In the kiosk a small powered slide presses lids on cups. Between its slide block and the pressing head we need an arm, 150 a year.

Datum: the middle of the block's upright front face, which is 30 mm wide and 50 high. It has two M4 threads, 13 mm above and below the datum. The head hangs under the arm. Its flat top is 73 mm above the datum and its axis 55 mm in front of the face, with two M4 threads 17 mm to the left and right of that axis. On the axis an 18 mm vent opens in that top; it lets out the air over the lid and must stay open.

The slide travels 72 mm down and presses with 60 N along the head's axis. The lid should be pressed square, so keep the give well under half a millimetre. Steam and milk splashes reach it.

The arm is an angle: one leg on the block, one over the head. A single fold in a 50 mm wide strip makes it, laser-cut from stainless 304 because of steam and milk.

Stiffness sets the thickness. 60 N at about 53 mm bends the upright leg with 3.2 N m. In 4 mm sheet that is 3200 / 133 = 24 MPa, and the head's axis gives way by roughly 0.2 mm. In 3 mm it would be 2.4 times that, about half a millimetre, which is too much.

The upright runs from 22 mm below the datum, still on the block, to 77 mm above, so that the underside of the level leg is at 73. That leg reaches 75 mm out, 20 past the head's axis. Four 4.5 mm holes take the M4 screws.

With screw holes alone, the level leg would shut the head's vent, and the air over the lid could not get out. So the leg has an 18 mm hole on the head's axis, 55 mm in front of the block's face; that leaves almost 6 mm of metal to each screw hole. The leg hardly bends so near the load, and the give stays at roughly 0.2 mm.

CAD program (build123d, mm):

```python
"""Press arm."""

import math
from functools import cache
from build123d import *

PLATE = 2
STAND = 4
TUBE = 40
WALL_Y = -TUBE / 2 - PLATE  # face of the kiosk's inner wall, which carries the slide
PRESS_Y = -135
PRESS_TOP = 1217
STAGE_T = 5
SLIDER_L = 50
SLIDER_TOP = 53
SLIDER_HOLES = 26
PRESS_TRAVEL = 72
STAGE_H = STAGE_T + SLIDER_TOP
PRESS_STAGE_Z = 1042
tan = lambda a: math.tan(math.radians(a))
X, Y, Z = Vector(1, 0, 0), Vector(0, 1, 0), Vector(0, 0, 1)
DOWN = (Align.CENTER, Align.CENTER, Align.MAX)
CUT = Mode.SUBTRACT
CLEARANCE = {3: 3.4, 4: 4.5, 5: 5.5, 6: 6.6, 8: 9}


def facing(point, normal, across=None):
    """A place whose z points along normal."""
    return Location(Plane(origin=point, x_dir=across, z_dir=normal))


def on_top(points, z, normal=Z):
    return [facing((x, y, z), normal) for x, y in points]


def on_front(points, y, normal=-Y):
    return [facing((x, y, z), normal) for x, z in points]


def drill(places, d, depth):
    with Locations(*places):
        Cylinder(d / 2, depth, align=DOWN, mode=CUT)


def folded(points, t, radii=None):
    """The section of a folded sheet: one side follows the points, the metal lies to their left, and each corner has its inside radius (t, if none is given)."""
    points = [Vector(*p) for p in points]
    ways = [(b - a).normalized() for a, b in zip(points, points[1:])]
    sides = []
    for shift in (0, t):
        at, edges = points[0] + Z.cross(ways[0]) * shift, []
        start = at
        for corner, a, b, inside in zip(points[1:], ways, ways[1:], radii or [t] * len(ways)):
            turn = math.copysign(1, a.cross(b).Z)
            radius = inside + t * (turn > 0)
            centre = corner - a * radius * tan(a.get_angle(b) / 2) + Z.cross(a) * radius * turn
            first, last = (centre - Z.cross(way) * (radius * turn - shift) for way in (a, b))
            edges += [Edge.make_line(at, first), Edge.make_tangent_arc(first, a, last)]
            at = last
        end = points[-1] + Z.cross(ways[-1]) * shift
        sides.append((start, end, edges + [Edge.make_line(at, end)]))
    return Face(Wire([*sides[0][2], Edge.make_line(sides[0][1], sides[1][1]), *sides[1][2], Edge.make_line(sides[1][0], sides[0][0])]))


def along_x(section, x0, x1, mode=Mode.ADD):
    """Extrudes a section that is drawn in y and z."""
    extrude(Plane.YZ.offset(x0) * section, amount=x1 - x0, dir=X, mode=mode)


SLIDER_HOME = STAGE_T + SLIDER_L / 2
LOAD_HOLES = [(0, k * SLIDER_HOLES / 2) for k in (-1, 1)]
PRESS_UP = PRESS_STAGE_Z + SLIDER_HOME + PRESS_TRAVEL
PRESS_REACH = PRESS_Y - WALL_Y + STAGE_H
PAD_SCREWS = [(k * 17, PRESS_REACH) for k in (-1, 1)]
PRESS_ARM_W = 50
PAD_VENT = 18  # in the head's top, on its axis


@cache
def make_press_arm():
    """z = 0 is the middle of its slide block."""
    top = PRESS_TOP + STAND - PRESS_UP
    with BuildPart() as arm:
        along_x(folded([(0, -22), (0, top), (PRESS_REACH - 20, top)], STAND), -PRESS_ARM_W / 2, PRESS_ARM_W / 2)
        drill(on_front(LOAD_HOLES, -STAND), CLEARANCE[4], STAND)
        drill(on_top(PAD_SCREWS, top), CLEARANCE[4], STAND)
        drill(on_top([(0, PRESS_REACH)], top), PAD_VENT, STAND)  # keeps the head's vent open
    return arm.part


result = make_press_arm()
```
